Four wires pass through the middle of a robot joint, where a hollow motor shaft spins at 3,000 rpm. A tube must keep them off it, turn with the joint's output and carry the angle sensor's ring.

Heights from the output face:
- fixed in a 10 mm bore from z = −5 to 5, with a ledge at −5 that leaves 8.5 mm open
- motor shaft round it, 13.5 mm bore, up to z = 82.6
- ball bearing 10 × 15 × 4 in the shaft's end, from z = 82.6
- sensor ring, 10.01 mm bore, z = 92.3 to 96.9, held by a small set screw
- a fixed cover at z = 103.6, not to be touched
- a nylon bush, 8.4 mm outside and 7.2 mm inside, glued 2 mm deep into the bore at the foot, and a guide with a 5.6 mm hole in the cover: they keep the wires off the tube's edges
- at least 8 mm clear for the wires between bush and guide
- 4,000 a year

The wires want the largest bore and the bearing allows only 10 mm outside, so the wall has to be thin. I take 8.5 mm inside and 10.5 mm outside along the middle, which leaves 1.5 mm all round to the spinning shaft.

Both ends are turned down. The foot is 10.03 mm, a press fit over 10 mm of length that stops on the ledge. The far end is 9.99 mm from z = 81.1, so bearing and sensor ring slide on. The wall there is about 0.75 mm, so the ring's screw may only be nipped up. Held at the foot and steadied by the bearing, the tube keeps the ring running true.

It ends at z = 103.1, half a millimetre below the cover. Drawn 6061 tube already has nearly the right shape, so turning takes off little. The outer edges at both ends are chamfered 0.3 mm to start the fits. The inner edges are only deburred, as bush and guide keep the wires off them.

CAD program (FreeCAD, mm):

```python
"""Large cable tube."""

import math
import FreeCAD as App
import Part
from FreeCAD import Vector

PRESS = 0.03
SPIGOT_H = 6
SEAL_W = 3
LIP_T = 1.3
WAVE_GAP = 0.7
CABLE_TUBE_WALL, CABLE_TUBE_Z, STEM_STEP, STEM_BEARING_SEAT = 1, 1 - SPIGOT_H, 0.25, 3.5
PLATE_SEAT = 3
DISC_HUB = 3
LONG_POST = 13
BOARD_T = 1.6


class Sizes:
    pass


def joint_size(cross_w, brim, hub_t, spline_w, stack, winding, sink, bearing_w, stem_bearing, cover_post):
    """One size of joint. Heights count from the output face toward the cap; the side port points along +x."""
    j = Sizes()
    j.hub_t = hub_t
    # hat gear: the flexspline's brim lies on the housing and the circular spline carries the output
    j.cross_z = hub_t + spline_w
    j.flex_z = j.cross_z + 0.5 + cross_w
    j.seat = j.flex_z + brim
    j.front_z = j.seat + SEAL_W + LIP_T + WAVE_GAP
    j.floor = j.front_z + bearing_w
    j.stack_z = j.floor - sink + 1 + winding
    j.deck = j.stack_z + stack + PLATE_SEAT
    j.brake_z = j.deck + bearing_w
    j.plate_top = j.brake_z + 1
    j.disc_z = j.brake_z + 8.1
    j.shaft_top = j.disc_z + DISC_HUB
    j.stem_z = j.shaft_top - STEM_BEARING_SEAT
    j.board_z = j.plate_top + LONG_POST
    j.cover_z = j.board_z + BOARD_T + cover_post
    j.stem, j.tube = stem_bearing[0], stem_bearing[0] + 2 * STEM_STEP
    return j


LARGE = joint_size(
    cross_w=17, brim=3,
    hub_t=8, spline_w=6.5,
    stack=16, winding=4, sink=3, bearing_w=7,
    stem_bearing=(10, 15, 4), cover_post=LONG_POST)


def half_section(points):
    """The (r, z) outline of a round piece, to be revolved about z."""
    corners = [Vector(r, 0, z) for r, z in points]
    return Part.Face(Part.makePolygon(corners + corners[:1]))


def chamfered(points):
    """An (r, z) outline in which each corner given as (r, z, size) is broken by that size."""
    out = []
    for k, p in enumerate(points):
        if len(p) == 2:
            out.append(p)
            continue
        for q in (points[k - 1], points[(k + 1) % len(points)]):
            share = p[2] / math.dist(p[:2], q[:2])
            out.append((p[0] + (q[0] - p[0]) * share, p[1] + (q[1] - p[1]) * share))
    return out


def cable_tube_profile(j):
    """Its foot is pressed into the output flange; its stem runs in a bearing in the rotor shaft and carries the output encoder's ring."""
    r, foot, stem = j.tube / 2, (j.stem + PRESS) / 2, (j.stem - 0.01) / 2
    low, high, top = j.hub_t + 0.5 - SEAL_W, j.stem_z - 1.5, j.cover_z - 0.5
    return chamfered([(r - CABLE_TUBE_WALL, CABLE_TUBE_Z), (foot, CABLE_TUBE_Z, 0.3), (foot, low), (r, low), (r, high), (stem, high), (stem, top, 0.3), (r - CABLE_TUBE_WALL, top)])


j = LARGE

tube = half_section(cable_tube_profile(j)).revolve(Vector(0, 0, 0), Vector(0, 0, 1), 360)

result = tube
Part.show(result)
```
